The spinning body of a cap gripper carries two opposed jaws and takes 1.5 N·m. With z = 0 at its back face, it sits on a shaft flange 29.98 across and 1.5 high, tapped M2.5 at x = ±7, y = ±9, and turns in a 49.6 mm recess whose rim reaches z = 2 and should keep spray out. Each jaw runs on a rail 7 wide and 44 long, along x at z = 17.5, its back at y = ±15, tapped M2 every 14 mm. Two rockers 2.4 thick pivot on 3 mm pins at x = ±12, z = 10.5, each loading its pin with up to 295 N; the right one lies from y = 1.55 to 3.95, the left one opposite. A sprung feeler slides on 3 mm pins at (21, -1.5) and (-21, 1.5) and must stop with its underside at z = 20.5. 300 a year.

Everything that must line up, rails, pivots and feeler guides, is cut from one piece of 7075, turned as a blank and then milled. Aluminium keeps the spinning mass low, and 7075 holds pressed pins well.

The disc is 49 across, 0.3 mm from the recess all round, and that narrow gap behind the rim holds back spray. Two cheeks, 2.5 thick, carry the rails. Below z = 14 they thicken to 3.5, and the ledge this makes lines each rail up. A 2 mm radius blends their outsides into the disc.

Two ribs rise to the same height and guide the feeler's pins in 3.12 holes, 14 mm long. A lug on each rib holds a pivot over 5.3 mm, right beside its rocker so that the pin hardly bends, and its top at 20.5 is the feeler's stop. The pivot holes are drilled from one side through a cheek, which also lets the pins be pressed in.

The model, in CadQuery:

```python
"""Rotor. A disc with two fluted cheeks that carry the jaws' rails, and two ribs, each with a rocker's lug and a guide of the feeler."""

import cadquery as cq

CLEAR = {2: 2.3, 2.5: 2.9, 3: 3.4, 4: 4.5, 5: 5.5, 6: 6.6}  # clearance holes
SINK = {2: 4.6, 3: 6.8, 5: 11.4}  # 90 degree countersinks for ISO 10642
LEAD = 0.3  # lead-in chamfer of small seats and ends
PIN_PRESS = 2.98
PIN_WAY = 3.12  # holes in which the feeler's 3 mm pins slide
FLANGE_FRONT = 1.5
FLANGE_SCREWS = [(x, y) for x in (-7, 7) for y in (-9, 9)]
RAIL_7 = dict(w=7, h=4.7, waist=5.8, top=8, gap=1.3, wide=17, long=31.2, steel=21.8, holes=(13, 12), m=2, deep=2.5)
PIVOT_Z, ROCKER_ARM = 10.5, 12  # both arms of a rocker are equal
ROTOR_D, ROTOR_T, ROTOR_H = 49, 4, 24.5
ROTOR_SEAT_D, ROTOR_HOLE = 30, 17
CHEEK_IN, CHEEK_OUT, CHEEK_BLEND, LEDGE_IN = 15, 17.5, 2, 14
JAW_RAIL_Z = 17.5
JAW_RAIL_HOLES = (-14, 0, 14)
LEDGE_Z = JAW_RAIL_Z - RAIL_7["w"] / 2
FLUTE_X, FLUTE_R, FLUTE_H = 7, 13.5, 0.6
LUG_X, LUG_Y, LUG_R = (9, 15.5), (-3.9, 1.4), 1  # pivot lugs
RIB_X, CHEEK_EDGE = (LUG_X[0], 24), 0.4  # the ribs on which they stand, and the chamfer round the cheeks
SPANNER_AT, SPANNER_D, SPANNER_H = (18, 8), 4.8, 2  # round recesses beside the ribs
FEELER_PIN_AT = (21, -1.5)
FEELER_Z = 22
FEELER_STROKE = 1.5
LUG_TOP = FEELER_Z - FEELER_STROKE
FEELER_PINS = [(side * FEELER_PIN_AT[0], side * FEELER_PIN_AT[1]) for side in (1, -1)]
UP = (True, True, False)

DISC_TOP = cq.Workplane("XY", origin=(0, 0, ROTOR_T))
RIB_TOP = cq.Workplane("XY", origin=(0, 0, LEDGE_Z))
CHEEK_FRONT = cq.Workplane("XZ", origin=(0, -CHEEK_OUT, 0))
CHEEK_BACK = cq.Workplane("ZX", origin=(0, CHEEK_OUT, 0))

ROTOR_OUT = [(ROTOR_D / 2 - LEAD, 0), (ROTOR_D / 2, LEAD), (ROTOR_D / 2, ROTOR_H)]
ROTOR_IN = [
    (ROTOR_SEAT_D / 2 + LEAD, 0),
    (ROTOR_SEAT_D / 2, LEAD),
    (ROTOR_SEAT_D / 2, FLANGE_FRONT),
    (ROTOR_HOLE / 2, FLANGE_FRONT),
    (ROTOR_HOLE / 2, ROTOR_H),
]


def beside_cheeks():
    """What is cut away outside the rotor's cheeks, with their flutes and the blend at their roots."""
    flute_y = CHEEK_OUT + FLUTE_R - FLUTE_H
    outline = (
        cq.Sketch()
        .push([(0, (ROTOR_D + CHEEK_OUT) / 2)])
        .rect(2 * ROTOR_D, ROTOR_D - CHEEK_OUT)
        .push([(-FLUTE_X, flute_y), (FLUTE_X, flute_y)])
        .circle(FLUTE_R)
        .reset()
        .clean()
    )
    return (
        cq.Workplane("XY", origin=(0, 0, ROTOR_T))
        .placeSketch(outline)
        .extrude(ROTOR_H)
        .faces("<Z")
        .edges()
        .fillet(CHEEK_BLEND)
    )


waste = beside_cheeks()
rotor = (
    cq.Workplane("XZ")
    .polyline(ROTOR_OUT + ROTOR_IN[::-1])
    .close()
    .revolve(360, (0, 0, 0), (0, 1, 0))
    .cut(waste)
    .cut(waste.mirror("XZ"))
    .cut(cq.Workplane("XY", origin=(0, 0, ROTOR_T)).box(2 * ROTOR_D, 2 * LEDGE_IN, ROTOR_H, centered=UP))
    .cut(cq.Workplane("XY", origin=(0, 0, LEDGE_Z)).box(ROTOR_D, 2 * CHEEK_IN, ROTOR_H, centered=UP))
    .faces(">Z")
    .edges()
    .chamfer(CHEEK_EDGE)
)

for ends, top in ((RIB_X, LEDGE_Z), (LUG_X, LUG_TOP)):
    for side in (-1, 1):
        rotor = rotor.union(
            cq.Workplane("XY", origin=(side * sum(ends) / 2, side * sum(LUG_Y) / 2, ROTOR_T))
            .box(ends[1] - ends[0], LUG_Y[1] - LUG_Y[0], top - ROTOR_T, centered=UP)
            .edges("|Z")
            .fillet(LUG_R)
        )

rotor = (
    rotor.copyWorkplane(RIB_TOP)
    .pushPoints(FEELER_PINS)
    .hole(PIN_WAY, LEDGE_Z)
    .copyWorkplane(DISC_TOP)
    .rarray(2 * SPANNER_AT[0], 2 * SPANNER_AT[1], 2, 2)
    .hole(SPANNER_D, SPANNER_H)
    .copyWorkplane(DISC_TOP)
    .pushPoints(FLANGE_SCREWS)
    .hole(CLEAR[2.5], ROTOR_T)
    .copyWorkplane(CHEEK_FRONT)
    .pushPoints([(x, JAW_RAIL_Z) for x in JAW_RAIL_HOLES])
    .cskHole(CLEAR[2], SINK[2], 90, CHEEK_OUT - CHEEK_IN)
    .copyWorkplane(CHEEK_BACK)
    .pushPoints([(JAW_RAIL_Z, x) for x in JAW_RAIL_HOLES])
    .cskHole(CLEAR[2], SINK[2], 90, CHEEK_OUT - CHEEK_IN)
    # both pivots are pressed in through the cheek at -y
    .copyWorkplane(CHEEK_FRONT)
    .pushPoints([(x, PIVOT_Z) for x in (-ROCKER_ARM, ROCKER_ARM)])
    .cboreHole(PIN_PRESS, CLEAR[3], CHEEK_OUT - LEDGE_IN, CHEEK_OUT - LUG_Y[0])
)

result = rotor
```
